A robotic mower charges by driving its nose against a dock with two sprung pins. Behind the nose is a recess with a metal face for each pin; this is that face, with its link to the wire.

Datum: the centre of a screw boss (2.3 mm pilot hole) on the recess's flat floor. x runs outward.

- The dock pin is 5 mm thick and lands at x = 8 mm, up to 4 mm high or low.
- The screw's head is 5.5 mm across.
- A slot through the floor, 1.4 x 7 mm, is centred at x = 16.6 mm. The floor is 2.5 mm thick.
- Behind it the wire ends in a standard 6.3 x 0.8 mm push-on receptacle.
- Current: 3.3 A.
- Rain, dew and fertiliser dust.
- 40,000 a year.

The push-on receptacle fixes the sheet at 0.8 mm, and one strip of brass can be both contact face and terminal, with no soldered joint to corrode. Brass C260 conducts well and bends without cracking. It is blanked and bent from strip, then nickel plated against the damp. Damp fertiliser gives off ammonia, though, and in ammonia this brass cracks where bending has left it under stress; thin nickel has pores and doesn't rule that out. Between bending and plating the part is therefore stress-relieved, for an hour at about 260 °C.

The face is 14 mm high and runs from x = -6 to 13.8 mm. Between the screw's head and its end lie 11 mm of clean metal, so the 5 mm pin lands wholly on it. In height it has 4.5 mm to spare either way, enough for the 4 mm asked.

Beyond that the strip narrows to 6.3 mm and turns back through the slot, with an inside radius of one thickness. The leg ends 12 mm behind the face's back, which leaves 9.5 mm past the floor for the receptacle. In the slot it also keeps the plate from turning on its single screw.

The bend's inside curve begins at x = 15.4 mm, but the slot's near edge stands at 15.9 mm. Left sharp, that edge would hold the plate almost 0.2 mm off the floor there, so a chamfer of 0.8 mm on the face's side is asked of the recess's designer. With it the flat floor ends at x = 15.1 mm, 0.3 mm short of the curve, and the plate lies flat.

A square, plain end would give the receptacle no lead-in and nothing to latch into. The tip is therefore coined to a bevel all round, 0.7 mm long and 0.2 mm deep, which leaves it 0.4 mm thick at the end, and a 1.8 mm hole 4.5 mm from its end takes the receptacle's dimple.

The current is no strain: 3.3 A through 6.3 x 0.8 mm is 0.65 A/mm², and beside the hole, where 4.5 x 0.8 mm remain, 0.92 A/mm².

The part in CadQuery (millimetres):

```python
"""Charge contact: brass C260, stress-relieved between bending and nickel plating."""

import cadquery as cq

CLEAR = {2.2: 2.6, 2.9: 3.3, 3.5: 4, 4.2: 4.7, 3: 3.4, 4: 4.5, 5: 5.5, 6: 6.6}
CONTACT_T = 0.8
CONTACT_TAB = 17
CONTACT_LEG = 12
BEVEL_L, BEVEL_DEPTH = 0.7, 0.2  # of the leg's tip, which leads the receptacle on
LATCH_D, LATCH_AT = 1.8, 4.5  # the hole that the receptacle latches into, and its distance from the leg's end
TAB_W = 6.3

t, x = CONTACT_T, CONTACT_TAB
shoulder = CONTACT_TAB - 3.2

# The contact's plate
plate = (
    cq.Workplane("XY")
    .moveTo((shoulder - 6) / 2, 0)
    .rect(shoulder + 6, 14)
    .extrude(t)
    .edges("|Z")
    .fillet(1)
)

# The 6.3 mm tab, bent down into the leg
tab = (
    cq.Workplane("XZ")
    .moveTo(shoulder, t)
    .lineTo(x - 2 * t, t)
    .tangentArcPoint((x, -t), relative=False)
    .lineTo(x, BEVEL_L - CONTACT_LEG)
    .lineTo(x - t, BEVEL_L - CONTACT_LEG)
    .lineTo(x - t, -t)
    .tangentArcPoint((x - 2 * t, 0), relative=False)
    .lineTo(shoulder, 0)
    .close()
    .extrude(TAB_W / 2, both=True)
)

# bevelled tip
tip = (
    cq.Workplane("XY", origin=(x - t / 2, 0, -CONTACT_LEG))
    .rect(t - 2 * BEVEL_DEPTH, TAB_W - 2 * BEVEL_DEPTH)
    .workplane(offset=BEVEL_L)
    .rect(t, TAB_W)
    .loft(ruled=True)
)

screw_hole = cq.Workplane("XY").circle(CLEAR[2.9] / 2).extrude(2, both=True)
latch_hole = (
    cq.Workplane("YZ", origin=(x, 0, LATCH_AT - CONTACT_LEG))
    .circle(LATCH_D / 2)
    .extrude(2, both=True)
)

result = plate.union(tab).union(tip).cut(screw_hole).cut(latch_hole)
```
